Two of these turn a pinion's rotation into the closing of two gripper jaws; the second is the same piece turned by 180° about the pinion. That makes 60 a year.

The pinion is stainless steel, module 0.5, 24 teeth, 20°; its axis is x = y = 0. Each jaw rides on a rail block 20 mm wide, whose face looks down at z = 0. The block has M3 threads at x 23.5 and 33.5, y ±7.5. The pinion's teeth span z +0.5 to −4.5. A 6 mm finger lies against your part from below, held by the same screws, with two 3 mm dowels at x 22.5 and 36, y 0.

Each jaw moves from 2 mm inward to 9 mm outward of this position. A tooth carries up to 85 N: only one jaw meets the end stops, and at the inner one its rack takes the motor's whole 76 N and, through the pinion, the 9 N with which the closing spring pulls the other jaw. The mesh must come right without adjustment. It works close beside open wells, so grease is unwelcome.

I use free-cutting brass, its teeth wire-cut: it runs on a stainless pinion with little lubrication. The part is an L, 3.5 mm thick, with a toothed bar beside the pinion and a 20 x 23 mm foot under the rail block.

All 3.5 mm of thickness mesh within the pinion's face. At 85 N a tooth sees about 85 / (3.5 x 0.5 x 0.45) = 108 MPa; even soft, this brass yields only at about 120 MPa. Sixteen tooth spaces cover the 11 mm stroke with some left at both ends.

The bar ends at x −13.4. With both jaws fully closed, its tip is still 2 mm from the other rack's foot.

Two lips, 2 mm high and 20.1 mm apart, straddle the block. They square the rack to the rail and set its distance from the pinion, so nobody has to adjust the mesh. Four clearance holes pass the jaw screws, and two 3.02 mm holes slip over the dowels.

CAD program (build123d, mm):

```python
"""Rack. Here the rail block's face, the brief's z = 0, lies at z = -9; x and y are the brief's."""

import math
from build123d import *

ZP = (0, 0, 1)
CUT = Mode.SUBTRACT
UNDER = (Align.CENTER, Align.CENTER, Align.MAX)


def grid(xs, ys, zs):
    """Every point of a pattern; a single number stands for one row."""
    xs, ys, zs = (v if isinstance(v, (tuple, list)) else (v,) for v in (xs, ys, zs))
    return [(x, y, z) for x in xs for y in ys for z in zs]


def pair(middle, apart):
    return (middle - apart / 2, middle + apart / 2)


def row(middle, pitch, count):
    return [middle + pitch * (k - (count - 1) / 2) for k in range(count)]


def moved(points, way, by):
    return [tuple(p + w * by for p, w in zip(point, way)) for point in points]


CLEAR = {2: 2.4, 2.5: 2.9, 3: 3.4, 4: 4.5, 5: 5.5}  # ISO 273 medium
CAP_HEAD = {2: 3.8, 3: 5.5, 4: 7, 5: 8.5}  # ISO 4762
SUNK_HEAD = 2.24  # ISO 10642, times the thread
BLOCKS = {15: (16, 4, 32, 42.1, 26.7, 20, 25, 4), 12: (13, 3, 27, 34.7, 21.7, 15, 20, 3.5), 9: (10, 2, 20, 28.9, 18.9, 10, 15, 3)}
GUIDE_PLAY = 0.1  # of a rail, block or plate in the groove that locates it; it is pushed to one wall as its screws are tightened
GRIP_BLOCK_X = 28.5
RAIL_GROOVE = 1
GEAR_MODULE, GEAR_TEETH, BACKLASH = 0.5, 24, 0.04
GEAR_R = GEAR_MODULE * GEAR_TEETH / 2
RACK_T, RACK_BASE, RACK_TIP, RACK_GAPS, RACK_LIP = 3.5, (19.5, 39.5), -13.4, 16, (1.5, 2)
JAW_Z = RAIL_GROOVE - BLOCKS[9][0]
RACK_Z = JAW_Z - RACK_T
FINGER_T = 6
FINGER_Z = RACK_Z - FINGER_T
JAW_HOLES = grid(pair(GRIP_BLOCK_X, BLOCKS[9][5]), pair(0, BLOCKS[9][6]), FINGER_Z)
DOWEL_D = 3
DOWEL_FIT = 0.02
JAW_DOWEL_X = (22.5, 36)


def aim(point, way):
    """The place at a point whose -z looks along way."""
    return Location(Plane(origin=point, z_dir=tuple(-w for w in way)))


def slab(xs, ys, zs, mode=Mode.ADD):
    with Locations((sum(xs) / 2, sum(ys) / 2, sum(zs) / 2)):
        Box(abs(xs[1] - xs[0]), abs(ys[1] - ys[0]), abs(zs[1] - zs[0]), mode=mode)


def drilled(points, way, d, depth):
    with Locations(*[aim(p, way) for p in points]):
        Cylinder(d / 2, depth, align=UNDER, mode=CUT)


def countersunk(points, way, d):
    with Locations(*[aim(p, way) for p in points]):
        Cone(0, d / 2, d / 2, align=UNDER, mode=CUT)


def clearance(points, way, m, depth, counterbore=0, sunk=None):
    """A clearance hole; sunk is how far a countersunk head lies under the face."""
    drilled(points, way, CLEAR[m], depth)
    if counterbore:
        drilled(points, way, math.ceil(CAP_HEAD[m] + 0.2), counterbore)
    if sunk is not None:
        countersunk(points, way, SUNK_HEAD * m + 2 * sunk)


step, slope = math.pi * GEAR_MODULE, math.tan(math.radians(20))
root, tip = GEAR_R + 1.25 * GEAR_MODULE, GEAR_R - GEAR_MODULE
half = lambda y: step / 4 + BACKLASH / 2 + (GEAR_R - y) * slope
inner = (BLOCKS[9][2] + GUIDE_PLAY) / 2
side = inner + RACK_LIP[0]
with BuildPart() as rack:
    with BuildSketch(Plane.XY.offset(RACK_Z)) as outline:
        Polygon((RACK_TIP, tip), (RACK_BASE[0], tip), (RACK_BASE[0], -side), (RACK_BASE[1], -side), (RACK_BASE[1], side), (RACK_TIP, side), align=None)
        fillet(outline.vertices().filter_by(lambda v: v.X > RACK_TIP), 3.5)
        with Locations(*[(x, 0) for x in row(0, step, RACK_GAPS)]):
            Polygon((-half(tip - 1), tip - 1), (half(tip - 1), tip - 1), (half(root), root), (-half(root), root), align=None, mode=CUT)
    extrude(amount=RACK_T)
    for sign in (-1, 1):  # two lips square it to the rail's block and set the mesh
        slab((RACK_BASE[0] + 3.5, RACK_BASE[1] - 3.5), (sign * inner, sign * side), (JAW_Z, JAW_Z + RACK_LIP[1]))
    clearance(moved(JAW_HOLES, ZP, FINGER_T), ZP, 3, RACK_T)
    drilled(grid(JAW_DOWEL_X, 0, RACK_Z), ZP, DOWEL_D + DOWEL_FIT, RACK_T)

result = rack.part
```
